One end wall of a welded positioner frame carries the free bearing of a tilting cradle, opposite its drive. Datum is the tilt axis on the wall's outer face. The wall stands 445 mm down to the frame's underside, between side plates 234 mm apart. The bearing's housing has a 123.8 mm spigot, a 161 mm flange and six M8 screws on a 142 mm circle, and brings up to 1.5 kN. It must line up with the drive's seat at the far end of the frame. A connector plate, 104 × 132 mm, fits on the inner face 302 mm below the axis, with M5 screws at (±42, ±56); its sockets need a 60 × 75 mm opening. A 6 mm gauge pin enters 50 mm beside and 84 above the axis. Cables and an earth wire fasten inside. 300 a year.

Welding pulls the frame out of true by more than a bearing allows, so the wall must be thick enough to be machined afterwards. I take 20 mm S235, laser-cut to 234 mm wide with a round top of 117 mm radius about the axis.

Once the frame is welded, a face of 163 mm is cut 1 mm deep, and a 124 mm seat is bored in line with the drive's. That makes the housing square, and coaxial within 0.1 mm, whatever the welds did. The remaining 19 mm holds full M8 threads, so no nuts are needed inside.

A window of 72 × 82 mm lets the sockets through. The connector plate covers it from inside, so the sockets sit back behind the outer face, out of harm's way. Threads for a cable clip, an earth screw and the connector plate are tapped in a jig, and the gauge hole is reamed through.

The model, in build123d:

```python
"""Idler end."""

import math
from typing import NamedTuple
from build123d import *

TILT_Z = 460
X = Vector(1, 0, 0)
Z = Vector(0, 0, 1)
LEAD_IN = 0.8  # chamfer on seats and spigots
PITCH = {3: 0.5, 4: 0.7, 5: 0.8, 6: 1, 8: 1.25, 10: 1.5, 11: 1, 12: 1.75, 16: 2, 20: 2.5, 24: 3, 25: 1.5, 32: 1.5}
CORE = {3: 2.5, 4: 3.3, 5: 4.2, 6: 5, 8: 6.8, 10: 8.5, 11: 10, 12: 10.2, 16: 14, 20: 17.5, 24: 21, 25: 23.5, 32: 30.5}
POINT, REAM_STOCK = 140, 0.2  # the drills' point angle; what they leave for the reamer
CLIP_THREAD = 11
DOWEL_FLOAT = 1
DOWEL_LEAD = 0.5
ZERO_D = 6


class Holes(NamedTuple):
    """Like holes in one face, whose z points out of the metal. kind: through, blind, tap, tap through, ream, blind ream, recess, seat (H7, with a lead-in) or slot (along x, for a dowel)."""
    face: Plane
    spots: list
    d: float
    depth: float
    kind: str
    sink: tuple = ()  # counterbore: diameter and depth; countersink or lead-in: diameter
    above: float = 0  # how far a recess also clears what stands above the face


def level(z, x=0, y=0):
    return Plane((x, y, z), X, Z)


def under(z, x=0, y=0):
    return Plane((x, y, z), X, -Z)


def polar(r, angle):
    return r * math.cos(math.radians(angle)), r * math.sin(math.radians(angle))


def ring(count, circle, start=0):
    return [polar(circle / 2, start + 360 * k / count) for k in range(count)]


def corners(x, y):
    return [(x, y), (-x, y), (-x, -y), (x, -y)]


MIDDLE = [(0, 0)]


def tapped(face, spots, size, length, through=False):
    return Holes(face, spots, size, length, "tap through" if through else "tap")


def reamed(face, spots, d, depth, through=False):
    return Holes(face, spots, d, depth, "ream" if through else "blind ream")


def seat(face, d, depth, lead_in=LEAD_IN):
    return Holes(face, MIDDLE, d, depth, "seat", (d + 2 * lead_in,))


def recess(face, d, depth, above=0, spots=MIDDLE):
    return Holes(face, spots, d, depth, "recess", above=above)


def clip_threads(face, *spots):
    return tapped(face, list(spots), 6, CLIP_THREAD)


def drilled_depth(holes):
    return holes.depth + (3 * PITCH[holes.d] if holes.kind == "tap" else 0.5 if holes.kind == "blind ream" else 0)


SHEET = 2
FRAME_DEPTH = 125
FRAME_Z = 15
SIDE_T = 8
END_T = 20
END_R = FRAME_DEPTH - SIDE_T
END_WINDOW = (0, 158, 72, 82)
SPOT_FACE = 1
CRADLE_T = 20
CRADLE_Z = 534
TILT_ZERO_Y = 50
IDLER_D = 166
IDLER_BORE = 124
HOUSING_D = IDLER_D - 2 * SHEET - 1
HOUSING_BOLTS = ring(6, 142)
SOCKET_BOLTS = corners(42, 56)
IDLER_END_CUTS = {
    "housing face": recess(level(0), HOUSING_D + 2, SPOT_FACE),
    "housing seat": seat(level(-SPOT_FACE), IDLER_BORE, END_T - SPOT_FACE),
    "screws": tapped(level(-SPOT_FACE), HOUSING_BOLTS, 8, END_T - SPOT_FACE, True),
    "tilt zero": reamed(level(0), [(TILT_ZERO_Y, CRADLE_Z + CRADLE_T / 2 - TILT_Z)], ZERO_D, END_T, True),
    "socket screws": tapped(level(0, y=END_WINDOW[1] - TILT_Z), SOCKET_BOLTS, 5, END_T, True),
    "clip": clip_threads(under(-END_T), (15, 130)),
    "earth screw": tapped(under(-END_T), [(-30, 175)], 6, 11),
}


def section(points):
    """A half section (r, z), ready to revolve about z."""
    with BuildSketch(Plane.XZ) as sketch:
        Polygon(*points, align=None)
    return sketch.sketch


def spun(points):
    with BuildPart() as body:
        revolve(section(points), Axis.Z)
    return body.part


def slot_outline(width):
    with BuildSketch() as outline:
        SlotCenterToCenter(2 * DOWEL_FLOAT, width)
    return outline.sketch


def slot_shape(holes):
    with BuildPart() as slot:
        extrude(slot_outline(holes.d), -holes.depth)
        extrude(under(0) * slot_outline(holes.sink[0]), DOWEL_LEAD, taper=45)
    return slot.part


def hole_shape(holes):
    """What one of the holes takes away, its mouth on z = 0."""
    if holes.kind == "slot":
        return slot_shape(holes)
    r, depth, top = holes.d / 2, holes.depth, holes.above or 0.5 * (holes.kind != "recess")
    side = [(r, top)]
    if len(holes.sink) == 2:
        side = [(holes.sink[0] / 2, top), (holes.sink[0] / 2, -holes.sink[1]), (r, -holes.sink[1])]
    elif holes.sink:
        side = [(holes.sink[0] / 2, 0), (r, r - holes.sink[0] / 2)]
    side.append((r, -depth))
    if holes.kind in ("tap", "blind ream"):
        r, depth = (CORE[holes.d] if holes.kind == "tap" else holes.d - REAM_STOCK) / 2, drilled_depth(holes)
        side += [(r, -holes.depth), (r, -depth)]
    if holes.kind in ("tap", "blind", "blind ream"):
        depth += r / math.tan(math.radians(POINT / 2))
    return spun([(0, side[0][1]), *side, (0, -depth)])


def machine(cuts):
    """Takes the listed holes, recesses and seats out of the piece that is being built."""
    for holes in cuts.values():
        with Locations(*[holes.face.location * Pos(*spot) for spot in holes.spots]):
            add(hole_shape(holes), mode=Mode.SUBTRACT)


def arch_outline(r, drop):
    """Round on top, with straight sides that drop below the middle."""
    with BuildSketch() as outline:
        with BuildLine():
            top = CenterArc((0, 0), r, 0, 180)
            Polyline(top @ 1, (-r, -drop), (r, -drop), top @ 0)
        make_face()
    return outline.sketch


def end_outline(window=False):
    with BuildSketch() as outline:
        add(arch_outline(END_R, TILT_Z - FRAME_Z))
        if window:
            with Locations((END_WINDOW[0], END_WINDOW[1] - TILT_Z)):
                RectangleRounded(*END_WINDOW[2:], 3, mode=Mode.SUBTRACT)
    return outline.sketch


with BuildPart() as end:
    extrude(end_outline(window=True), END_T, dir=-Z)
    machine(IDLER_END_CUTS)

result = end.part
```
